A guard against knocks is needed for the roller of the switch that reports backward tilt on a forklift's mast valve; it also clamps the switches' sheet carrier to the valve. From the tilt spool's axis on the carrier's face, with "in" toward the lift spool, M6 screws tightened to 4 Nm run 14 mm in and 23 mm up, 14 mm out and 23 mm down, and 18 mm in and 10 mm up, each under a 12 mm washer. The guard slides on endways over the 16 mm spool, a 25 mm gland boss 4 mm high, and switches that hang below the spool and reach 8.5 mm to either side; the guarded one lies 26 to 42 mm off the carrier. It must stay within 22 mm on the outer side and clear a 34 mm socket on a cartridge 30 mm in and 25 mm down; 3,000 are made a year.

The outline has to dodge a socket and a neighbour and still reach three screws, which is easy to cast and slow to machine. At 3,000 a year I die cast it in zinc, which fills thin walls well.

At 54 mm high, it reaches 12 mm past the guarded switch and shields its roller; the switch's lower end stays open. A slot 19 mm wide at the base runs through the whole height and out at the bottom, so the housing slides over spool and switches without taking them off. The room inside clears the gland's boss by 1.5 mm.

Each screw pulls with about 4 / (0.2 × 0.006) = 3.3 kN, which would bend an open 3 mm roof. So each runs in a channel less than 9 mm wide. The 12 mm washer spans it, and the channel's walls take the force down to the carrier.

All rooms open toward the base, with 0.5 degrees of draft inside and 1 degree outside, so the die needs no slides. The 6.6 mm screw holes are drilled afterwards, and the zinc is passivated.

The model, in CadQuery:

```python
"""Switch housing."""

import cadquery as cq

HOUSING_L, HOUSING_WALL, HOUSING_SLOT = 54, 3, 19
HOUSING_SCREWS = [(14, 23), (-14, -23), (18, 10)]
HOUSING_OUTLINE = [(-21.5, -31), (12, -31), (12, -16), (25.5, 0), (25.5, 17), (21, 31), (7, 31), (2, 18), (-17, 16),
                   (-17, -12), (-21.5, -17)]  # it leaves room for a socket on the cartridge
HOUSING_ROOMS = [  # each screw runs in a channel, whose walls carry its clamping force to the carrier
    [(-6, -28.5), (6, -28.5), (6, -18.5), (23.5, 2.5), (13.5, 2.5), (13.5, 14.5), (-14.5, 13.5), (-14.5, -15.5), (-6, -15.5)],
    [(5, 5.8), (22.5, 5.8), (22.5, 14.5), (5, 14.5)], [(5, 18.8), (22, 18.8), (19.3, 27.3), (8.3, 27.3)],
    [(-18.3, -27.3), (0, -27.3), (0, -18.7), (-18.3, -18.7)]]
M6_CLEAR = 6.6


def prism(outline, height, corner, taper, edge):
    profile = cq.Sketch().polygon([*outline, outline[0]]).vertices().fillet(corner).reset()
    return (
        cq.Workplane("XY")
        .placeSketch(profile)
        .extrude(height, taper=taper)
        .faces(">Z")
        .edges()
        .fillet(edge)
    )


def housing_casting():
    casting = prism(HOUSING_OUTLINE, HOUSING_L, 6, 1, 1)
    for room in HOUSING_ROOMS:
        casting = casting.cut(prism(room, HOUSING_L - HOUSING_WALL, 2.5, 0.5, 0.5))
    slot = (
        cq.Workplane("XY")
        .center(0, -20)
        .slot2D(40 + HOUSING_SLOT, HOUSING_SLOT, 90)
        .extrude(HOUSING_L, taper=0.5)
    )
    return casting.cut(slot)


result = (
    housing_casting()
    .copyWorkplane(cq.Workplane("XY", origin=(0, 0, HOUSING_L)))
    .pushPoints(HOUSING_SCREWS)
    .hole(M6_CLEAR, HOUSING_WALL + 2)
)
```
